A toy rover's twin camera turns endlessly on a small table, which itself tilts on the mast; 60,000 tables are needed a year. The mast ends in a C-clip for a 4.0 mm pin: it is 6.8 mm across and 5.6 mm wide, opens forward, and has a 3 mm neck behind. The neck comes from a crossbar 11.8 mm wide and 3.2 mm high, whose face is 4.6 mm behind the pin's axis and which the table must clear as it tilts. The camera has a base 14.4 mm across and a split stud for a 3.8 mm bore, whose barbs hook 4.3 mm below the base and end 5.7 mm below it. The camera's turning axis stands square to the table, and its place relative to the tilt pin is free.

The stud's length is the difficulty. The camera's seat is 8.8 mm above the tilt pin, so the barbs end 3.1 mm above it. Directly over the pin they would run into the mast's clip, which reaches 3.4 mm. I therefore set the turning axis 4.3 mm forward, where they pass in front of it.

The table is a disc 16 mm across and 2 mm thick. A hub below lengthens the 3.8 mm bore to 4.1 mm, so the barbs hook under it with 0.2 mm to spare. A small countersink leads the stud in.

Two cheeks, 2 mm thick and 5.9 mm apart, hang from disc and hub and hold the 4.0 mm pin. The clip does the springing, so this piece can be stiff ABS. In the injection mould the parting steps from the pin to the middle of the disc, and one slide forms the disc's top and bore.

CAD program (FreeCAD, mm):

```python
"""Platform. About its tilt pin."""

import math
import FreeCAD as App
import Part
from FreeCAD import Vector

DRAFT = 0.7
GAP = 0.15  # end play at each side of a hinge
CROSS_PIN_D = 4
KNUCKLE_HEAD = 2.8
PLATFORM_R, PLATFORM_THICK, PLATFORM_AT, PLATFORM_HUB = 8, 2, (-4.3, 6.8), 2.1
PAN_D = 3.8


def sketch(corners, level):
    """The face inside the corners (x, z) or (x, z, radius), at y = level."""
    flat = [Vector(c[0], level, c[1]) for c in corners]
    bends = []
    for k, corner in enumerate(corners):
        at = flat[k]
        if len(corner) < 3:
            bends.append((at, at, at))
            continue
        r = corner[2]
        a = (at - flat[k - 1]).normalize()
        b = (flat[(k + 1) % len(flat)] - at).normalize()
        half = a.getAngle(b) / 2
        run = r * math.tan(half)
        crown = at + (b - a).normalize() * (r / math.cos(half) - r)
        bends.append((at - a * run, crown, at + b * run))
    edges = []
    for (start, crown, end), (following, _, _) in zip(bends, bends[1:] + bends[:1]):
        if (end - start).Length > 1e-6:
            edges.append(Part.Arc(start, crown, end).toShape())
        if (following - end).Length > 1e-6:
            edges.append(Part.LineSegment(end, following).toShape())
    return Part.Face(Part.Wire(edges))


def fin(corners, start, end):
    """An extrusion along y, whose two end faces are drafted from the parting at x = 0."""
    reach = 10
    lean = reach * math.tan(math.radians(DRAFT))
    section = [(0, start), (reach, start + lean), (reach, end - lean), (0, end), (-reach, end - lean), (-reach, start + lean)]
    points = [Vector(u, v, -20) for u, v in section]
    roof = Part.Face(Part.makePolygon(points + points[:1])).extrude(Vector(0, 0, 40))
    return sketch(corners, start - 2).extrude(Vector(0, end - start + 4, 0)).common(roof)


(x, z), cheek = PLATFORM_AT, KNUCKLE_HEAD + GAP

profile = sketch([(0, z - PLATFORM_HUB), (cheek + 0.5, z - PLATFORM_HUB), (cheek + 0.52, z - 0.1), (PLATFORM_R, z, 0.5),
    (PLATFORM_R, z + PLATFORM_THICK, 0.5), (0, z + PLATFORM_THICK)], 0)
platform = profile.revolve(Vector(0, 0, 0), Vector(0, 0, 1), 360).translated(Vector(x, 0, 0))

# pan screw hole and its countersink
platform = platform.cut(Part.makeCylinder(PAN_D / 2, 6, Vector(x, 0, z - 3)))
depth = 0.4
platform = platform.cut(Part.makeCone(PAN_D / 2 - depth, PAN_D / 2 + 2 * depth, 3 * depth,
    Vector(x, 0, z + PLATFORM_THICK - 2 * depth)))

side = fin([(x - 2.6, z + 0.5), (-1.9, -3.6, 2.8), (3.5, -3.6, 3.2), (3.5, 1.5), (1.4, z + 0.5)], cheek, cheek + 2)
other_side = side.mirror(Vector(0, 0, 0), Vector(0, 1, 0))
pin = Part.makeCylinder(CROSS_PIN_D / 2, 2 * cheek + 1, Vector(0, -cheek - 0.5, 0), Vector(0, 1, 0))

result = platform.multiFuse([side, other_side, pin]).removeSplitter()
Part.show(result)
```
